Four of these hold a servo motor together lengthwise: rear casting, extruded housing and front casting, all aluminium. With 4,000 motors a year, 16,000 are needed. All depths are from the face under the head.

- The head sits in a 7.4 mm spot face on cast aluminium and is turned with a straight key from behind.
- The passage is 4.5 mm wide.
- A steel M4 thread starts at 146 mm and is 8 mm long; the hole ends at 156.4 mm.
- Clamping force when cold: at least 2,200 N each.
- The motor warms by up to 80 K, and the aluminium then grows more than steel does.
- Coolant spray reaches the head.

Tightened to 2 N m, an M4 screw clamps with about 2/(0.2 × 0.004) = 2,500 N. Warming adds more: 146 × 11.5×10⁻⁶ × 80 = 0.13 mm of stretch, or some 1,900 N in a 3.55 mm shank. The total of 4,400 N is about 500 MPa in the thread, which calls for a hardened screw. 23MnB4, headed, rolled and hardened to class 10.9, has ample reserve.

The shank has the thread's pitch diameter, as rolling needs, and its slimness also softens the screw against heat. It is 153 mm long, so 7 mm of thread engages and the tip stays clear of the hole's end. The rolled length is 14 mm.

A 7 mm cylindrical head with a 3 mm hexagon socket fits the spot face. When warm it presses on the casting with about 195 MPa. That is the weak point, and the reason not to tighten further. Blackening gives only light rust protection.

The model, in OpenSCAD:

```openscad
// Tie screw. Longer than the M4 cap screws that are kept in stock.

$fn = 96;

LEAD = 0.5;  // lead-in chamfer

// ISO 4762: head and key
thread_d = 4;
head_d = 7;
head_h = 4;
key = 3;

// M4, rolled on a shank of its pitch diameter
TIE_L = 153;
TIE_THREAD = 14;
TIE_SHANK_D = 3.55;
TIE_SOCKET = 2.2;

head_edge = 0.4;  // chamfer around the top of the head
neck = 0.2;       // cone between shank and head
eps = 0.01;

// Half of the turned section, [radius, z]
module section() {
    polygon([
        [0, head_h],
        [head_d / 2 - head_edge, head_h],
        [head_d / 2, head_h - head_edge],
        [head_d / 2, 0],
        [TIE_SHANK_D / 2 + neck, 0],
        [TIE_SHANK_D / 2, -neck],
        [TIE_SHANK_D / 2, TIE_THREAD - TIE_L],
        [thread_d / 2, TIE_THREAD - TIE_L],
        [thread_d / 2, LEAD - TIE_L],
        [thread_d / 2 - LEAD, -TIE_L],
        [0, -TIE_L]
    ]);
}

// Hexagon socket, key is its width across flats
module socket() {
    translate([0, 0, head_h - TIE_SOCKET])
        cylinder(r = key / 2 / cos(30), h = TIE_SOCKET + eps, $fn = 6);
}

difference() {
    rotate_extrude() section();
    socket();
}
```
